This wall closes the front of the right-hand blade's chamber under a mower deck. Tall grass has to enter beneath it and still be cut cleanly.

- Datum: the blade's axis and the deck's underside. Angles are from straight ahead.
- The blade sweeps 410 mm at 3,000 rpm and cuts 69 mm below the deck.
- On the right, at 90 degrees, the deck's skirt has its inner face 214 mm from the axis, with a bend of 3.5 mm inside radius where it joins the deck.
- On the left, at 114 degrees, the wall meets the next chamber's wall at a plane 213.5 mm from the axis.
- The deck is 3 mm weldable steel.
- Stalks drag along the lower edge and stones strike the inside at up to 64 m/s.
- 150 pieces a year, used wet.

Height decides this part. A wall down to the cutting level would push stalks flat and the blade would pass over them. I stop it 49 mm below the deck, 20 mm above the cut, so a stalk bent by the lower edge still crosses the blade.

The plan follows the blade: 215 mm inside radius, which leaves 10 mm at the tips. The strip wraps 181 degrees, from the skirt round the front to the plane where the next chamber begins. Its outer face just touches both, ready for welding.

I use 3 mm S235 to match the deck and resist stones. It is laser cut as a flat strip about 685 mm long, then rolled, which needs no tool of its own at 150 a year. A notch over the first 6 degrees, 4 mm high, keeps the top corner off the skirt's bend.

The part in CadQuery (millimetres):

```python
"""Inlet wall. z = 0 on its lower edge, so the deck's underside is at z = 48.96.
It starts on +x, at the skirt, and runs anticlockwise seen from above; straight ahead is 79 degrees round from there."""

import math
import cadquery as cq

GA11 = 3.04
DECK_W = 824
DECK_H = 78
BLADE_AT = ((87, -195), (-87, 195))
BAFFLE_R = 215
BAFFLE_H = DECK_H - GA11
FRONT_BAFFLE_H = BAFFLE_H - 26  # the walls ahead of the blades end 20 above the cut, so that a stalk which they bend still crosses the edge
BAFFLE_GAP, BAFFLE_NOTCH = 0.05, (6, 4)  # the notch clears the skirt's bend: degrees, height
BLADE_LINE = math.degrees(math.atan2(BLADE_AT[1][1], BLADE_AT[1][0]))
BAFFLE_ENDS = [math.degrees(math.acos((reach - BAFFLE_GAP) / (BAFFLE_R + GA11))) for reach in (DECK_W / 2 - GA11 - BLADE_AT[1][1], math.hypot(*BLADE_AT[1]))]  # at the skirt, and at the other chamber
BAFFLE_ARCS = (BLADE_LINE + 90 - sum(BAFFLE_ENDS), 270 - BLADE_LINE - sum(BAFFLE_ENDS))

k = 0

high = FRONT_BAFFLE_H
wall = (
    cq.Workplane("XZ")
    .moveTo(BAFFLE_R, 0)
    .rect(GA11, high, centered=False)
    .revolve(BAFFLE_ARCS[k], (0, 0), (0, 1))
)

# The top is notched at the end that meets the skirt
notch = (
    cq.Workplane("XZ")
    .moveTo(BAFFLE_R, high - BAFFLE_NOTCH[1] / 2)
    .rect(4 * GA11, BAFFLE_NOTCH[1])
    .revolve(BAFFLE_NOTCH[0], (0, 0), (0, 1))
)

result = wall.cut(notch)
```
